- Upper trunk of a 2 kg walking robot: it bows at the waist, carries the turning shoulder girdle and houses the battery.
- Datum: waist axis at the midline; x left, y back, z up.
- Left: a 22 mm servo horn bears from outside at x = 47.5, with an 8.6 mm hub and four M2 screws on a 16 mm circle. The 5.8 mm shaft is already in place when the chest is lowered on.
- Right: a 5.55 mm bush on the waist axis, its seat's inner face at x = −46.3.
- Girdle: the same horn bears upward at z = 37.55, on a vertical axis at y = 19. The girdle rests and turns on a 2.5 mm acetal glide, whose underside lies at z = 38.75; its two 3.4 mm holes at (±31, 12) keep it in place.
- Battery 73 × 15 × 52 mm, top at z = 34, front end at y = −14.25. Its holder hangs on M2 screws at (±31, 12).
- Bows 30° forward and 6° back over a pelvis edge 18.7 mm from the axis.
- Stall torque 1.3 N·m.
- 200 a year.

Two horns, a bush and the battery's front stop lie on four faces at right angles. One folded sheet gives all four: a top, a front panel and two arms. I use 1.2 mm 5052 aluminium, laser cut and folded.

The left arm takes the waist horn. A slot of 6.2 mm runs down from its hub hole, so the arm passes over the 5.8 mm shaft. The right arm needs only a round 5.5 mm hole, as its pivot screw goes in later. Screw holes are drawn into collars, for 2 mm of thread.

At stall the left arm bends in its own plane. Level with the upper horn screws it is 28 mm wide, and sees about 9 MPa.

The front panel stands 0.4 mm ahead of the cells. Its lower edge is 15.9 mm above the waist, so its inner corner swings at 21.6 mm and clears the pelvis by 2.9 mm.

CAD program (build123d, mm):

```python
"""Chest. The battery box: a top that takes the girdle's horn, a front panel, and two arms down to the waist.
Heights count from the robot's floor: the brief's datum, the waist axis, lies at z = WAIST_Z = 218.1."""

import math
from build123d import *

X, Y, Z = Vector(1, 0, 0), Vector(0, 1, 0), Vector(0, 0, 1)  # to the robot's left, backward, up
T = 1.2
BEND_R = 1.2
B = BEND_R + T  # from a fold's outer corner to where the wall is flat
FOLD_HOLE, FOLD_PITCH = 1.6, 9.5  # the row of holes that marks each fold
TAP = 2
COLLAR_D, COLLAR_H = TAP + T, 0.8  # each tapped hole is drawn out to one diameter of thread
FOLD_PLAY = 0.25  # between a servo and each of two folded walls
CASE_PLAY = 0.4  # between a servo and the floor, bridge or servo that lies along it: its boss and screws alone place it
SERVO_W = 20
HALF = SERVO_W / 2  # also from the output to the near end
SLOT_W = 6.2  # lets the spline into a one-piece fork
HORN_GAP = 2  # between the servo's plate and the cheek: the cheek's collars pass 0.6 over the case screws' heads
CHEEK_AT = T + HORN_GAP
HORN_AT = CHEEK_AT + T
HORN_PCD = 16
HUB_HOLE = 9
HORN_SCREWS = [(i * HORN_PCD / 2 / math.sqrt(2), j * HORN_PCD / 2 / math.sqrt(2)) for i in (-1, 1) for j in (-1, 1)]
CHEEK_R, LUG_R = 11.5, 6
PIVOT_HOLE = 5.5
GLIDE_T, THRUST_PLAY = 2.5, 0.05
SHIM = GLIDE_T + THRUST_PLAY - HORN_GAP
ANKLE_Z, SHIN, THIGH, CROSS, TRUNK, NECK = 38.5, 73.5, 60.5, SERVO_W + CASE_PLAY, 66, 48.5
KNEE_Z = ANKLE_Z + SHIN
HIP_Z = KNEE_Z + THIGH
HIP_ROLL_Z = HIP_Z - CROSS
WAIST_Z = HIP_ROLL_Z + TRUNK
SHOULDER_Z = WAIST_Z + NECK
GIRDLE_Y = 19
NEAR = -HALF - FOLD_PLAY
NEAR_HORN = NEAR - CHEEK_AT
BESIDE = HALF + CASE_PLAY  # from a servo's output to a wall along its flank
CHEST_X = 46.3
SHELF_Z = WAIST_Z + BESIDE
GIRDLE_Z = SHOULDER_Z - 6
CHEST_Z = GIRDLE_Z - HORN_AT - SHIM  # underside of the chest's top
CHEST_FRONT, CHEST_BACK = NEAR_HORN - T, 33
STRAP_Y = 12
STRAP_SCREWS = [(-31, STRAP_Y), (31, STRAP_Y)]


def level(z):
    """Drawn in x and y; the wall rises from z."""
    return Plane.XY.offset(z)


def side(x):
    """Drawn in y and z; the wall lies to the left of x."""
    return Plane.YZ.offset(x)


def front(y):
    """Drawn in x and z; the wall lies in front of y."""
    return Plane.XZ.offset(-y)


def outline(*corners, mode=Mode.ADD):
    """A polygon of corners (u, v), or (u, v, radius)."""
    points = [Vector(*c[:2]) for c in corners]
    if sum(a.cross(b).Z for a, b in zip(points, points[1:] + points[:1])) < 0:
        return outline(*corners[::-1], mode=mode)
    face = Face(Wire.make_polygon(points))
    for point, corner in zip(points, corners):
        if corner[2:]:
            face = face.fillet_2d(corner[2], [face.vertices().sort_by_distance(point)[0]])
    add(face, mode=mode)


def both_sides(*corners):
    """The corners of one half, and their mirror image."""
    return [*corners, *[(-u, *rest) for u, *rest in corners[::-1]]]


def holes(diameter, *places):
    with Locations(*places):
        Circle(diameter / 2, mode=Mode.SUBTRACT)


def spline_slot(at, toward):
    with Locations(Pos(*at) * Rot(0, 0, toward)):
        Rectangle(CHEEK_R + 2, SLOT_W, align=(Align.MIN, Align.CENTER), mode=Mode.SUBTRACT)


def round_horn(*centres):
    return [(x + u, y + v) for x, y in centres for u, v in HORN_SCREWS]


def collars(face, way, places):
    """Tapped collars on a wall's face. way: 1 along the face's normal, -1 against it."""
    with BuildSketch(face) as rings:
        with Locations(*places):
            Circle(COLLAR_D / 2)
        holes(TAP, *places)
    extrude(rings.sketch, amount=COLLAR_H, dir=face.z_dir * way)


def horn_seat(at, slot=None, centre=HUB_HOLE):
    """The hole for a horn's hub, and its four tapped holes."""
    holes(centre, at)
    holes(TAP, *round_horn(at))
    if slot is not None:
        spline_slot(at, slot)


def fold(start, end, one, other, pitch=FOLD_PITCH):
    """A right-angled fold with its row of holes, along the outer corner from start to end. one, other: the ways in which its two walls leave it."""
    start, end = Vector(start), Vector(end)
    length, along = (end - start).length, (end - start).normalized()
    centre = start + (one + other) * B
    section = Face(Wire.make_polygon([centre - one * BEND_R, centre - one * B, centre - one * B + along * length, centre - one * BEND_R + along * length]))
    bend = Solid.revolve(section, 90, Axis(centre, one.cross(other)))
    count = int((length - 5) // pitch) + 1
    for k in range(count):
        spot = centre + along * (length / 2 + (k - (count - 1) / 2) * pitch)
        bend -= Solid.make_cone(FOLD_HOLE / 2 - 0.35, FOLD_HOLE / 2 + 0.35, B + 0.6, Plane(spot, x_dir=along, z_dir=-one - other))  # folding flares each hole
    add(bend)


half, root, first, last, top = CHEST_X - BEND_R, CHEST_Z - BEND_R, -12, 22, CHEST_Z + T
shoulders = [(last, 238, 3), (last, root), (first, root)]
with BuildPart() as chest:
    with BuildSketch(level(CHEST_Z)):
        outline(*both_sides((half, CHEST_FRONT + BEND_R), (half, last + 2), (half - 8, CHEST_BACK, 3)))
        horn_seat((0, GIRDLE_Y))
        holes(TAP, *STRAP_SCREWS)
    extrude(amount=T)
    collars(level(top), 1, [*STRAP_SCREWS, *round_horn((0, GIRDLE_Y))])
    with BuildSketch(front(CHEST_FRONT)):
        outline(*both_sides((CHEST_X + T, root), (CHEST_X + T, 243, 3), (42, SHELF_Z + 5.5, 3)))
    extrude(amount=T)
    with BuildSketch(side(CHEST_X)):
        outline(*shoulders, (first, WAIST_Z - 5, 3), (-5, WAIST_Z - CHEEK_R, 1), (5, WAIST_Z - CHEEK_R, 1), (CHEEK_R, WAIST_Z - 5, 3))
        horn_seat((0, WAIST_Z), slot=-90)
    extrude(amount=T)
    collars(side(CHEST_X), -1, round_horn((0, WAIST_Z)))
    with BuildSketch(side(-CHEST_X - T)):
        outline(*shoulders, (first, 234, 3), (-4, WAIST_Z - LUG_R, 4), (4, WAIST_Z - LUG_R, 4))
        holes(PIVOT_HOLE, (0, WAIST_Z))
    extrude(amount=T)
    fold((-half, CHEST_FRONT - T, top), (half, CHEST_FRONT - T, top), Y, -Z)
    for corner, way in ((-CHEST_X - T, X), (CHEST_X + T, -X)):
        fold((corner, first, top), (corner, last, top), way, -Z)

result = chest.part
```
